The pickup head of a seabed collector hangs on a hinge and must never touch soft clay with its curved jet plate. One of these parts under each side carries the head when the bed rises.

- Datum: the jet plate's lowest point. The sole must run 20 mm below it.
- It is welded under an upright side plate, 6 mm thick, which reaches from 424 mm behind the datum to 704 mm ahead. That plate's lower edge can be cut to suit.
- Behind that plate is the riser, the duct that takes the nodules up. Its lower lip lies level with the datum, 458 mm behind it, and from there its floor slopes up and back at 57°. The lip too must stay off the bed, and the part must pass under it.
- Load: up to 0.76 kN on one side, perhaps on a stone at the sole's edge.
- Travel is 0.45 m/s forward, with some reversing; bumps reach 100 mm.
- The clay has a shear strength of 5 kPa.
- Sea water and abrasion.
- Two are needed a year.

Soft clay asks for area, so the sole is 120 mm wide and flat over about 770 mm. With all 0.76 kN on one side it presses about 8.2 kPa, a third of the 25 kPa or so that such clay bears.

The front rises at 35° for 380 mm, which lifts its tip 218 mm, twice the height of the bumps. The tail turns up at the same angle for 190 mm, 6 mm clear of the riser's lip, and lifts its tip 109 mm, so that it doesn't dig in when the vehicle reverses. A tail of 100 mm would do on flat clay, but it lifts its tip only 57 mm, 43 mm short of the highest bumps, and in reverse it would plough into them. The whole 0.76 kN on the longer tail's tip, 198 mm behind the side plate, gives 75 MPa, still under the limit below. But this falls on the sole at the side plate's rear end, which wears: at 9.2 mm thick it is already 89 MPa. So the thickness must be measured there, and the runner renewed before it is thinner than that. Both bends have an inside radius of 100 mm and are rolled, which leaves no sharp edge to plough.

The plate is 10 mm thick. A stone under the outer edge, 64 mm from the side plate, gives 49 N m. Spread over 100 mm of length that is 29 MPa, against about 90 for welded 5052-H32, and leaves metal to wear away. The side plate takes the same 49 N m through only 6 mm, which is 81 MPa over that length: it holds, but it is the weak spot. The strip is laser cut, rolled, welded on and painted.

The part in build123d (millimetres):

```python
"""Runner, drawn from the side: x forward, y up, z across from its middle.

The jet plate's lowest point lies at x = 2686, y = 294. The side plate stands 4 to 10 mm inboard of the runner's middle.
"""

import math
from build123d import *

def polar(radius, angle, centre=(0, 0)):
    return (centre[0] + radius * math.cos(math.radians(angle)), centre[1] + radius * math.sin(math.radians(angle)))


def spaced(pitch, count, middle=0):
    return [middle + (k - (count - 1) / 2) * pitch for k in range(count)]


def heading(a, b):
    return math.degrees(math.atan2(b[1] - a[1], b[0] - a[0]))


AXLE_Z = 600
ROAD_WHEELS = [(u, -240) for u in spaced(190, 7)]
WHEEL_D = 100
TRACK_CHAIN = (50.8, 15.88, 15.75, 24, 4)
TAB_H = 19.1
SHOE_T = 5
GROUND = AXLE_Z + ROAD_WHEELS[0][1] - WHEEL_D / 2 - TRACK_CHAIN[3] / 2 - TAB_H - SHOE_T  # the seabed, with the tracks level
SKIN = 6
HOOD = (2510, 850)
HOOD_IN_R = 670
JET_R = 500
JET_GAP = 20
JET = (HOOD[0] + HOOD_IN_R + SKIN - JET_R, round(GROUND) + JET_GAP + JET_R)
JET_LOW = JET[1] - JET_R
RUNNER_W = 120
RUNNER_T = 10
RUNNER_BEND = 100
RUNNER_ANGLE = 35
RUNNER_Y, RUNNER_LOW = (2220, 3060), JET_LOW - JET_GAP  # the soles keep the jet plate and the riser's lip off the bed
RUNNER_PATH = [polar(190, 180 - RUNNER_ANGLE, (RUNNER_Y[0], RUNNER_LOW)), *[(y, RUNNER_LOW, RUNNER_BEND) for y in RUNNER_Y], polar(380, RUNNER_ANGLE, (RUNNER_Y[1], RUNNER_LOW))]  # both tips rise above bumps of 100 mm


def rounded(corners, closed=True):
    """Edges through corners (x, y); a corner (x, y, radius) is rounded."""
    points, turns = [Vector(*corner[:2]) for corner in corners], []
    for k, (corner, p) in enumerate(zip(corners, points)):
        if len(corner) == 2:
            turns.append([p])
            continue
        a, b = (points[k - 1] - p).normalized(), (points[(k + 1) % len(points)] - p).normalized()
        half, r = math.radians(a.get_angle(b)) / 2, corner[2]
        turns.append([p + a * (r / math.tan(half)), p + (a + b).normalized() * (r / math.sin(half) - r), p + b * (r / math.tan(half))])
    edges = []
    for turn, following in zip(turns, turns[1:] + (turns[:1] if closed else [turns[-1]])):
        if len(turn) == 3:
            edges.append(Edge.make_three_point_arc(*turn))
        if (following[0] - turn[-1]).length > 1e-4:
            edges.append(Edge.make_line(turn[-1], following[0]))
    return edges


def outline(corners, radius=0):
    """A face within the corners; radius rounds those that have none of their own."""
    corners = [(*c, radius) if radius and len(c) == 2 else c for c in corners]
    clockwise = sum(a[0] * b[1] - b[0] * a[1] for a, b in zip(corners, corners[1:] + corners[:1])) < 0
    return Face(Wire(rounded(corners[::-1] if clockwise else corners)))


def turn_at(path, k):
    """Degrees by which a path turns left at its corner k."""
    return (heading(path[k], path[k + 1]) - heading(path[k - 1], path[k]) + 180) % 360 - 180


def strip(path, t):
    """The section of bent sheet that lies t thick to the left of a path; its corners are (x, y, inside radius)."""
    near, far = [path[0]], [polar(t, heading(path[0], path[1]) + 90, path[0])]
    for k in range(1, len(path) - 1):
        turn, r = turn_at(path, k), path[k][2]
        near.append((*path[k][:2], r + t * (turn > 0)))
        far.append((*polar(t / math.cos(math.radians(turn / 2)), heading(path[k - 1], path[k]) + 90 + turn / 2, path[k]), r + t * (turn < 0)))
    return outline(near + [path[-1], polar(t, heading(path[-2], path[-1]) + 90, path[-1])] + far[::-1])


path = RUNNER_PATH
t = RUNNER_T
width = RUNNER_W

with BuildPart() as piece:
    with BuildSketch():
        add(strip(path, t))
    extrude(amount=width / 2, both=True)

result = piece.part
```
